The left rear wheel of a powered rollator runs between two cheeks. Design the top and the outer cheek; the inner cheek is a separate 4 mm plate, 54 to 58 mm inboard of the wheel's middle, welded under the top.

Heights are from the floor, distances from the axle and the wheel's middle. The tyre is 200 × 42 mm, the axle 100 mm high. A 25 mm leg tube, sloping 42°, is welded on at 232 mm, its axis 42 mm ahead of the axle. A brake wire comes down inside it, 6.5 mm below its axis, and must pass. The axle's bearing, 12 × 24 × 6 mm with a 1.5 mm flange, is pushed in from outside. The brake's M6 pivot bolt lies 61 mm ahead, 197 mm high, and its sleeve ends 26 mm outboard. An 8 mm spring presses up under the top, 42 mm ahead and 19 mm inboard. The wheel carries 700 N. Wet paving; five a year.

One folded sheet joins the leg to the outer cheek without a weld at the corner. I use S355, 5 mm thick, laser cut and bent at a 7.5 mm inside radius. The bearing needs 6 − 1.5 = 4.5 mm of seat behind its flange, which 5 mm covers.

The cheek's inner face is 26 mm from the wheel's middle, 5 mm clear of the tyre. It narrows from 66 mm at the top to 36 mm at the axle, leaving 6 mm beside the seat.

A 24 × 12 mm slot in the top passes the slanting wire and drains the leg. Beside it 42 mm of width remains; 700 N between the cheeks bends it with 13 Nm, about 75 MPa.

After welding, the spring's shallow recess is drilled, and the bearing seat is reamed to 23.99 mm in line with the inner cheek's.

The model, in CadQuery:

```python
"""Left fork."""

from math import cos, radians, sin, tan
import cadquery as cq

CLEAR_M6 = 6.6
BEARING_GRIP = 0.01
POST_X = -398
LOOP_Z = 238
RAKE = 14
PIVOT_AT = 265
WHEEL_Y = 268
LEG_SLOPE = 42
CROWN_TOP, CROWN_FRONT, CROWN_REAR, FORK_THICK, FORK_GAP, FORK_INBOARD = 232, -80, -14, 5, 26, 54
CHEEK_FOOT, CHEEK_END, FORK_BEND = 186, 18, 7.5
INNER_THICK = 4
INNER_Y = WHEEL_Y - FORK_INBOARD - INNER_THICK
WHEEL = 200
AXLE_Z = WHEEL / 2
F6901 = (12, 24, 6, 15.8, 26.5, 1.5)
WIRE_DROP = 6.5
WIRE_SLOT = (24, 12)
SHOE_X = -61
SHOE_Z = 197
SPRING = 8
SPRING_ARM = 19
SPRING_Y = 19
SPRING_RECESS = 1.5


def slope(angle):
    return tan(radians(angle))


UP_POST = cq.Vector(sin(radians(RAKE)), 0, cos(radians(RAKE)))
DOWN_LEG = cq.Vector(cos(radians(LEG_SLOPE)), 0, -sin(radians(LEG_SLOPE)))
ABOVE_LEG = cq.Vector(sin(radians(LEG_SLOPE)), 0, cos(radians(LEG_SLOPE)))


def on_post(y, along):
    return cq.Vector(POST_X, y, LOOP_Z) + UP_POST * along


def on_leg(y, along, above=0):
    return on_post(y, PIVOT_AT) + DOWN_LEG * along + ABOVE_LEG * above


LEG_LENGTH = (on_leg(0, 0).z - CROWN_TOP) / sin(radians(LEG_SLOPE))


def outline(corners):
    """A sketch through corners (x, y) or (x, y, radius)."""
    points = [corner[:2] for corner in corners]
    sketch = cq.Sketch().polygon(points + points[:1])
    for corner in corners:
        if len(corner) == 3:
            x, y, radius = corner
            sketch = sketch.reset().vertices(cq.NearestToPointSelector((x, y, 0))).fillet(radius)
    return sketch.reset()


def cheek_corners(top):
    toe, end = AXLE_Z - CHEEK_END, CHEEK_END - 0.5
    return [(CROWN_FRONT, top), (CROWN_FRONT, CHEEK_FOOT, 10), (-45, CHEEK_FOOT, 20), (-CHEEK_END, 156, 40), (-CHEEK_END, toe, end),
            (CHEEK_END, toe, end), (CHEEK_END, 178, 50), (CROWN_REAR, 214, 10), (CROWN_REAR, top)]


BEARING_SEAT = F6901[1] - BEARING_GRIP


def rear_fork():
    """Crown and outer cheek; y = 0 is the middle of the wheel. The slot in the crown passes the brake's wire and drains the leg."""
    inboard, outer = INNER_Y - WHEEL_Y, FORK_GAP + FORK_THICK
    under, toe = CROWN_TOP - FORK_THICK, AXLE_Z - CHEEK_END
    section = outline([(inboard, under), (FORK_GAP, under, FORK_BEND), (FORK_GAP, toe),
                       (outer, toe), (outer, CROWN_TOP, FORK_BEND + FORK_THICK), (inboard, CROWN_TOP)])
    cheek = cq.Workplane("XZ").placeSketch(outline(cheek_corners(CROWN_TOP))).extrude(2 * FORK_INBOARD, both=True)
    slot = (
        cq.Workplane("XY", origin=(on_leg(0, LEG_LENGTH, -WIRE_DROP).x, 0, CROWN_TOP))
        .slot2D(*WIRE_SLOT)
        .extrude(-FORK_THICK)
    )

    # The bearing's seat and the shoe's hole, and a recess for the shoe's spring.
    outside = cq.Workplane("XZ", origin=(0, outer, 0))
    seat = outside.moveTo(0, AXLE_Z).circle(BEARING_SEAT / 2).extrude(FORK_THICK)
    shoe = outside.moveTo(SHOE_X, SHOE_Z).circle(CLEAR_M6 / 2).extrude(FORK_THICK)
    radius = (SPRING + 0.5) / 2
    recess = (
        cq.Workplane("XZ", origin=(SHOE_X + SPRING_ARM, -SPRING_Y, under))
        .polyline([(0, 0), (radius, 0), (radius, SPRING_RECESS), (0, SPRING_RECESS + radius / slope(59))])
        .close()
        .revolve(360, (0, 0), (0, 1))
    )

    return (
        cq.Workplane("YZ")
        .placeSketch(section)
        .extrude(-CROWN_FRONT, both=True)
        .intersect(cheek)
        .cut(slot)
        .cut(seat)
        .cut(shoe)
        .cut(recess)
    )


result = rear_fork().mirror("XZ")
```
